A table-mounted robot takes in all its power, signals and air at the back of its base. This part closes the opening there and carries the connectors.

Heights are from the table, widths from the centre line.
- Base: flat face 149 wide, from 8 to 326 high. Window 122 × 276, centred at 162. Eight M4 threads at ±68, at heights 16, 116, 216 and 316.
- Power connector: body 57 × 32 behind the face, flange 93 × 44, four M4 screws on 83 × 32, driven from outside.
- D-sub sockets, mounted from behind: 37, 15 and 9 poles, screws 63.5, 33.3 and 25 apart.
- Air fittings: two M14×1, 17 across flats; two M12×1, 14 across flats.
- One M4 earth stud, with bare metal contact.
- Fitters push plugs in by hand and touch the edges. Dry hall.
- 400 a year.

The job is a flat panel with many accurate openings, so it is laser-cut from 2 mm DC01 steel and painted, with the paint kept off round the earth stud. At 400 a year a punching tool isn't needed.

The outline, 148 × 314 with 3 mm corners, stays just inside the base's face. Eight 4.5 mm holes spread the plug forces round the window.

The power connector sits near the middle, at height 149, in a 60 × 35 cut-out. Its four 5.4 mm holes take clinch nuts, so its screws need no spanner behind. The D-subs lie above it, the 37-pole alone at 228 and the two smaller ones side by side at 203. The air fittings stand below in two staggered columns, 24 apart, with 28 between neighbours in a column for a spanner. The earth stud is beside them.

The outer front edge has a 0.4 mm chamfer, since hands meet it.

The model, in build123d:

```python
"""Connector plate, lying on its inner face: y is the height from the table, x runs to the right as seen from outside."""

from functools import cache
from build123d import *

CLEAR = {3: 3.4, 4: 4.5, 5: 5.5, 6: 6.6, 8: 9, 10: 11}
CLINCH_HOLE = 5.4
EDGE_BREAK = 0.4


def grid(xs, ys):
    return [(x, y) for x in xs for y in ys]


def both(size, middle=0):
    return middle - size, middle + size


REAR_SHEET, REAR_PLATE, REAR_PLATE_Z = 2, (148, 314, 3), 167
REAR_SCREWS = grid(both(68), (16, 116, 216, 316))
POWER_AT, POWER_CUTOUT, POWER_SCREWS = (0, 149), (60, 35, 3), grid(both(41.5), both(16))  # size 10 rectangular connector
DSUB = {9: (25, 19.5), 15: (33.3, 27.8), 37: (63.5, 58)}  # D-sub: screw spacing, width of the cut-out
DSUB_CUTOUT = 11.4
REAR_DSUBS = [(37, (0, 228)), (15, (-26, 203)), (9, (28, 203))]
REAR_FITTINGS = [(6, (-12, 84)), (6, (12, 70)), (4, (-12, 56)), (4, (12, 42))]
FITTING = {6: (14, 17), 4: (12, 14)}  # tube: fine thread, across flats
EARTH_AT = (40, 60)


def dsub_cutout(pins, at, rotation):
    spacing, width = DSUB[pins]
    with Locations(at):
        RectangleRounded(width, DSUB_CUTOUT, 2.5, rotation=rotation, mode=Mode.SUBTRACT)
        SlotCenterToCenter(spacing, 3.2, rotation=rotation, mode=Mode.SUBTRACT)


def holes(points, d):
    with Locations(points):
        Circle(d / 2, mode=Mode.SUBTRACT)


POWER_HOLES = [(POWER_AT[0] + x, POWER_AT[1] + y) for x, y in POWER_SCREWS]


@cache
def make_connector_plate():
    with BuildPart() as plate:
        with BuildSketch():
            with Locations((0, REAR_PLATE_Z)):
                RectangleRounded(*REAR_PLATE)
            holes(REAR_SCREWS + [EARTH_AT], CLEAR[4])
            with Locations(POWER_AT):
                RectangleRounded(*POWER_CUTOUT, mode=Mode.SUBTRACT)
            holes(POWER_HOLES, CLINCH_HOLE)
            for pins, at in REAR_DSUBS:
                dsub_cutout(pins, at, 0)
            for size, at in REAR_FITTINGS:
                holes([at], FITTING[size][0] + 0.3)
        extrude(amount=REAR_SHEET)
        chamfer(plate.faces().sort_by(Axis.Z)[-1].outer_wire().edges(), EDGE_BREAK)
    return plate.part


result = make_connector_plate()
```
